Two of these run the length of a 10 t lifting cart's welded frame and join its ends. Measure from mid-length, the beam's centreline and its top face.

- The end rails' inner faces are at ±1,557 mm. Cross members weld to both sides at ±700.
- Wheels push up at ±1,300 and lifting cylinders push down at ±865. This beam's share is 28 kN at each point with the hydraulics at their relief pressure.
- It may sag 2 mm at most in the middle, so that the lift's guides stay in line.
- Sheet covers lie on top. They need M6 threads 18 mm from the centreline toward the wheels at 0, ±720 and ±1,440, and 18 mm to the other side at 0 and ±720.
- Room: 130 mm wide and 230 mm deep. Cables pass below.
- Indoor use, 40 a year.

Between the cylinders the bending moment is constant: 28 kN x 435 mm = 12.2 kN m. A 200 x 100 x 10 box section has a second moment of about 26 x 10⁶ mm⁴, so the stress is only 47 MPa. Sag decides the size. With the wheels as supports it comes to about 1.8 mm, inside the 2 mm allowed.

A closed section also resists twist, which matters because wheels and cylinders load the beam from one side. Its flat sides take the cross members without gussets. S355 is the usual grade for structural box section and welds well.

The beam is sawn to 3,114 mm to fit between the end rails. The 10 mm wall is thick enough to tap M6 directly, so the covers need no welded nuts. The eight threads are drilled and tapped after welding, because weld shrinkage over 3 m would move holes that were drilled first.

The model, in CadQuery:

```python
"""Long beam, along X. The origin is at mid-depth, so the top face is at z = 100; +Y is toward the wheels."""

import cadquery as cq

BODY_X = 1660
SKIN_T = 3
COVER_SCREW_OFF = 18
COVER_SCREW_X = (-1440, -720, 0, 720, 1440)
BEAM = (100, 150, 10, 16)
GIRDER = (100, 200, 10, 16)
FRAME_X = BODY_X - SKIN_T
BAY_X = FRAME_X - BEAM[0]


def tube(section, length):
    width, height, wall, radius = section
    outer = cq.Workplane("XY").box(length, width, height).edges("|X").fillet(radius)
    inner = (
        cq.Workplane("XY")
        .box(length, width - 2 * wall, height - 2 * wall)
        .edges("|X")
        .fillet(radius - wall)
    )
    return outer.cut(inner)


def holes(body, z, points, diameter, depth):
    drills = cq.Workplane("XY", origin=(0, 0, z)).pushPoints(points).circle(diameter / 2).extrude(-depth)
    return body.cut(drills)


beam = tube(GIRDER, 2 * BAY_X)
beam = holes(beam, GIRDER[1] / 2, [(x, COVER_SCREW_OFF) for x in COVER_SCREW_X], 6, GIRDER[2])
beam = holes(beam, GIRDER[1] / 2, [(x, -COVER_SCREW_OFF) for x in COVER_SCREW_X[1:-1]], 6, GIRDER[2])

result = beam
```
